A crop-spraying drone stands on tubular legs. This part joins the front left leg to the underside of the frame's corner.

Datum: the point where the leg's axis meets the corner's flat underside.

- Leg: aluminium tube, 28 mm outside, 1.5 mm wall. From the face's normal it leans 8.4° outboard and 0.6° forward. Its end stops 16 mm below the datum, and an M5 screw crosses it from side to side 60 mm below.
- Corner: its underside rises 7.5° toward the front, and its front edge passes 10 mm from the datum. Four M6 screws come down through the frame and reach 10 mm past the face. They lie 7.6 and 33.6 mm aft of the datum, at 27.4 mm outboard and 22.6 mm inboard.
- Hard landing: 900 N upward at the foot, about 440 mm down, 63 mm outboard and 36 mm aft of the datum.
- Outdoors, with fertiliser and daily washing.
- 30,000 a year.

The leg meets the face at a compound angle, so a welded bracket would need a jig for every joint. A die casting in A380 holds the angle in the tool. Only the tube's bore, the four threads and the cross hole are machined, and paint keeps fertiliser off the outside.

At the socket's mouth the foot's force acts about 70 mm off the axis: 900 × 0.07 = 63 N m. I grip the tube over 58 mm, from its end stop to the mouth at 74 mm. With the reactions some 40 mm apart, that is 1.6 kN on the lip. The wall there is 2.9 mm and grows to 3.8 mm at the stop, which also gives the die its draft.

The flange is 9 mm thick, so the M6 screws thread right through it and need no nuts. A gusset fore and aft runs from the flange almost to the mouth. Above the tube's end the mouth's core runs on to 5 mm below the datum, where it is 25 mm across. The face's slant takes 1.9 mm of those 5, so at least 3 mm of metal closes the top. A core from above, 13 mm in radius at the face, would run 3 mm past the corner's front edge and let wash water and fertiliser into the leg, which has no drain. The same tube runs on to the rear leg, so I ask the rear socket's designer to close that top too, with at least 3 mm of metal.

The model, in build123d:

```python
"""Leg socket front left. Z runs down the leg; the flange lies at the corner's slant, with a gusset fore and aft."""

import math
from collections import namedtuple
from build123d import *

FRONT_HINGE, REAR_HINGE = (340, 238, 482), (-235, 214, 612)
HINGE_LEAN = 7.5  # the frame's corners lean back by this, so their undersides rise toward the front
CROSS_W, CROSS_H = 44, 64
CROSS_X, CROSS_END = -20, -30  # the crossbeam's middle and end, from the hinge
CROSS_IN = CROSS_X - CROSS_W / 2
CHEEK_H = 8
CORNER_BOLTS = [(CROSS_X + dx, y) for dx in (-13, 13) for y in (-39, -89)]
AERIAL_STUD = (CROSS_X, -64)
SKID_D = 28
SKID_R = 75
SKID_Y = 235
SKID_LEAN = 8.5
FOOT_R = 18
FOOT_X = 310
KNEE_H = 150
FRONT_KNEE = 8
REAR_KNEE = 20
SOCKET_L, SOCKET_SEAT, LEG_BOLT_Z = 74, 16, 60
CORE_END = 5  # below the datum; the metal above it keeps wash water out of the leg
CUT, X, Y, Z = Mode.SUBTRACT, Vector(1, 0, 0), Vector(0, 1, 0), Vector(0, 0, 1)
Hole = namedtuple("Hole", "at along d depth kind", defaults=["drill"])  # kind: drill, ream, tap (through) or blind (tapped)
PITCH = {3: 0.5, 4: 0.7, 5: 0.8, 6: 1, 8: 1.25, 10: 1.5}


def plane(origin=(0, 0, 0), z=Z, x=None):
    z = Vector(z).normalized()
    x = Vector(x) if x is not None else (X if abs(z.X) < 0.9 else Y)
    return Plane(origin, x_dir=x - z * x.dot(z), z_dir=z)


def at(origin=(0, 0, 0), z=Z, x=None):
    return Location(plane(origin, z, x))


def point(place, *p):
    return (place * Pos(*p)).position


def way(place, *d):
    return point(place, *d) - place.position


def polar(r, angle):
    return r * math.cos(math.radians(angle)), r * math.sin(math.radians(angle))


def outline(points, radius=0):
    """A polygon with round corners; a third number is that corner's own radius."""
    if sum(a[0] * b[1] - b[0] * a[1] for a, b in zip(points, [*points[1:], points[0]])) < 0:
        points = points[::-1]
    face = Face(Wire.make_polygon([p[:2] for p in points]))
    radii = {p[:2]: p[2] if len(p) > 2 else radius for p in points}
    for r in sorted(set(radii.values()) - {0}):
        face = face.fillet_2d(r, [v for v in face.vertices() if any(q == r and math.dist(p, (v.X, v.Y)) < 1e-5 for p, q in radii.items())])
    return face


def rect(length, width, radius=0, x=0, y=0):
    return outline([(x + a * length / 2, y + b * width / 2) for a, b in ((-1, -1), (1, -1), (1, 1), (-1, 1))], radius)


def prism(shape, start, end, draft=0, on=Location()):
    """The shape drawn from one level to another, narrowing by the draft as it goes."""
    solid = Solid.extrude_taper(shape, Z * abs(end - start), draft) if draft else Solid.extrude(shape, Z * abs(end - start))
    return (solid if end > start else solid.mirror(Plane.XY)).moved(on * Pos(0, 0, start))


def spun(profile, on=Location()):
    """A profile of (radius, height) turned about Z."""
    return Solid.revolve(outline(profile).moved(Rot(90, 0, 0)), 360, Axis.Z).moved(on)


def cone(origin, along, d, length, draft=0):
    r = d / 2 - length * math.tan(math.radians(draft))
    return Solid.make_cone(d / 2, r, length, plane(origin, along)) if draft else Solid.make_cylinder(r, length, plane(origin, along))


def turn(profile, on=Location(), mode=Mode.ADD):
    add(spun(profile, on), mode=mode)


def boss(origin, along, d, length, draft=0):
    add(cone(origin, along, d, length, draft))


def bore(origin, along, d, length, draft=0):
    add(cone(origin, along, d, length, draft), mode=CUT)


def drill(holes):
    """Holes from a table; a blind thread's core hole runs on for three pitches."""
    for h in holes:
        r, core, end = h.d / 2, (h.d - PITCH.get(h.d, 0)) / 2, h.depth + 3 * PITCH.get(h.d, 0)
        tip = [(core, h.depth), (core, end), (0, end + 0.6 * core)] if h.kind == "blind" else [(0, h.depth)]
        turn([(0, -1), (r, -1), (r, h.depth), *tip], at(h.at, h.along), CUT)


FRONT = Pos(FRONT_HINGE[0], 0, FRONT_HINGE[2]) * Rot(0, -HINGE_LEAN, 0)
REAR = Pos(REAR_HINGE[0], 0, REAR_HINGE[2]) * Rot(0, -HINGE_LEAN, 0) * Rot(0, 0, 180)
END, HINGE_Y = {"front": FRONT, "rear": REAR}, {"front": FRONT_HINGE[1], "rear": REAR_HINGE[1]}
FLIP = Rot(180, 0, 0)
ACROSS = Rot(90, 0, 0)


def upright(end, side):
    """1 where a corner's pieces stand as drawn, -1 where they are turned over; side is 1 on the left."""
    return side if end == "front" else -side


def skid(side):
    return Pos(0, side * SKID_Y, FOOT_R) * Rot(side * SKID_LEAN, 0, 0)


def leg(end, side):
    """The leg's axis, upward from its knee."""
    s, knee = (1, FRONT_KNEE) if end == "front" else (-1, REAR_KNEE)
    rise, run = polar(1, knee)
    return Axis(point(skid(side), s * (FOOT_X + SKID_R), 0, KNEE_H), way(skid(side), -s * run, 0, rise))


def under(end, side):
    """The face under a corner that its leg socket is bolted to, Z down."""
    return END[end] * Pos(0, upright(end, side) * HINGE_Y[end], -CROSS_H / 2 - CHEEK_H) * FLIP


def leg_socket(end, side):
    return at(Plane(under(end, side)).intersect(leg(end, side)), -leg(end, side).direction, X)


def leg_socket_holes(end, side):
    face, hand = leg_socket(end, side).inverse() * under(end, side), -upright(end, side)
    return [*[Hole(point(face, x, hand * y, 0), way(face, Z), 6, 11, "tap") for x, y in CORNER_BOLTS], Hole((0, 18, LEG_BOLT_Z), -Y, 5.3, 37)]


end = "front"
side = 1
machined = True

face, hand = leg_socket(end, side).inverse() * under(end, side), -upright(end, side)
with BuildPart() as socket:
    flange = [outline([(CROSS_IN + k, hand * (-100 + k)), (8, hand * (-100 + k)), (36 - k, hand * (-80 + k)), (36 - k, hand * (-48 - k)),
                       (8, hand * (CROSS_END - k)), (CROSS_IN + k, hand * (CROSS_END - k))], 6).moved(Pos(0, 0, z) * face) for k, z in ((0, 0), (0.6, 9))]
    loft(flange, ruled=True)
    boss(Z * -16, Z, 36.6, SOCKET_L + 16, 0.8)
    tips = sorted((point(face, x, hand * AERIAL_STUD[1], 0) for x in (CROSS_IN + 3, 33)), key=lambda p: p.X)
    gusset = outline([(tips[0].X, tips[0].Z + 3), (tips[1].X, tips[1].Z + 3), (15, SOCKET_L - 2), (-15, SOCKET_L - 2)])
    add(prism(gusset, -10, 10, on=ACROSS) & prism(rect(200, 6.4), -30, SOCKET_L, 0.9))
    split(bisect_by=Plane(face))
    bore(Z * SOCKET_L, -Z, 27.6, SOCKET_L - CORE_END, 1)
    if machined:
        bore(Z * SOCKET_L, -Z, SKID_D + 0.2, SOCKET_L - SOCKET_SEAT)
        drill(leg_socket_holes(end, side))

result = socket.part
```
